This shaft turns the pin wheel that moves the tape, one pocket at a time, with up to 2 N m. All lengths count from the inner face of the rear bearing. Both bearings are type 6000, 10 mm bore and 8 mm wide; the front one's inner face lies 121 mm further forward. The rear bearing holds the shaft endwise, and both inner rings are pressed on. Between them sits the pin wheel, bore 12, from 13.1 to 31.1 mm forward, with an M4 set screw at 19.1. Behind the rear bearing a toothed pulley, bore 10, ends flush with the shaft 34 mm back; its M5 set screw is at 30.3, and the belt pulls at 20.2 mm, on a radius of 19.1. Wheel and pulley must not creep, because the tape's position depends on them. Dry room, start-stop duty all day, 150 shafts a year.

Position matters more than strength here, so the shaft has fitted seats. It is turned from C45, 167 mm long, and nickel-plated.

The middle is 11.96 mm thick for the wheel and exactly 121 mm long, so its two ends are the bearings' shoulders. The seats are 10.01 mm, a light press in the rings. Beyond them the shaft drops to 9.96 mm, so a bearing slides freely until it reaches its seat. A groove 1.5 mm wide beside each shoulder lets the ring sit flat. The front end stops 12 mm past its shoulder, flush with the plate round the front bearing. Nothing is mounted beyond that plate, and a longer end would turn bare on the operator's side, where it can wind up hair or a sleeve: an end of 57 mm would stand out by 45 mm.

Wheel and pulley each get a flat 0.5 mm deep and 10 mm long, where the set screw bears and cannot creep round.

The rear groove, 9.5 mm across, is the weakest place. 2 N m gives 16 × 2,000 / (π × 9.5³) = 12 MPa of shear, and the belt's 2,000 / 19.1 = 105 N adds 20 MPa of bending.

The part in OpenSCAD (millimetres):

```openscad
// Index shaft. z runs toward the rear, and the rear bearing's inner face lies at z = 28; the seats of the 6000 bearings are m5.

$fn = 96;

eps = 0.01;
FLAT = 0.5;  // depth of the flat under a set screw
CLOSE = 0.04;
RING_PRESS = 0.01;
REAR_FACE = -3.1;
WHEEL_SET = 12;
INDEX_FRONT = -93;
INDEX_BACK = 28;
INDEX_SHAFT_D = 12;
INDEX_SHAFT_Y = [-105, 62];  // the front end is flush with the front plate, so that no bare shaft turns outside it; the pulley's hub is flush with the rear end
WHEEL_FLAT = [REAR_FACE + WHEEL_SET - 5, REAR_FACE + WHEEL_SET + 5];
PULLEY_FLAT = [INDEX_SHAFT_Y[1] - 10, INDEX_SHAFT_Y[1]];
BEARING_BORE = 10;
BEARING_W = 8;
RELIEF_D = 9.5;  // beside the shaft's ground shoulders
RELIEF_W = 1.5;

// A stepped round body along z from start; each step is [diameter, z of its end]. edge chamfers both ends.
module turned(start, steps, edge) {
    last = len(steps) - 1;
    first_r = steps[0][0] / 2;
    last_r = steps[last][0] / 2;
    top = steps[last][1];
    rotate_extrude()
        polygon(concat(
            [[0, start], [first_r - edge, start], [first_r, start + edge]],
            [for (i = [0 : last - 1], r = [steps[i][0] / 2, steps[i + 1][0] / 2]) [r, steps[i][1]]],
            [[last_r, top - edge], [last_r - edge, top], [0, top]]
        ));
}

// A flat on the +y side of a shaft along z.
module shaft_flat(d, zs) {
    translate([-d / 2, d / 2 - FLAT, zs[0]])
        cube([d, d / 2 + FLAT, zs[1] - zs[0]]);
}

end = BEARING_BORE - CLOSE;
seat = BEARING_BORE + RING_PRESS;

difference() {
    turned(INDEX_SHAFT_Y[0], [
        [end, INDEX_FRONT - BEARING_W],
        [seat, INDEX_FRONT - RELIEF_W],
        [RELIEF_D, INDEX_FRONT],
        [INDEX_SHAFT_D - CLOSE, INDEX_BACK],
        [RELIEF_D, INDEX_BACK + RELIEF_W],
        [seat, INDEX_BACK + BEARING_W],
        [end, INDEX_SHAFT_Y[1]]
    ], edge = 0.5);
    shaft_flat(INDEX_SHAFT_D, WHEEL_FLAT);
    shaft_flat(BEARING_BORE, PULLEY_FLAT + [0, eps]);
}
```
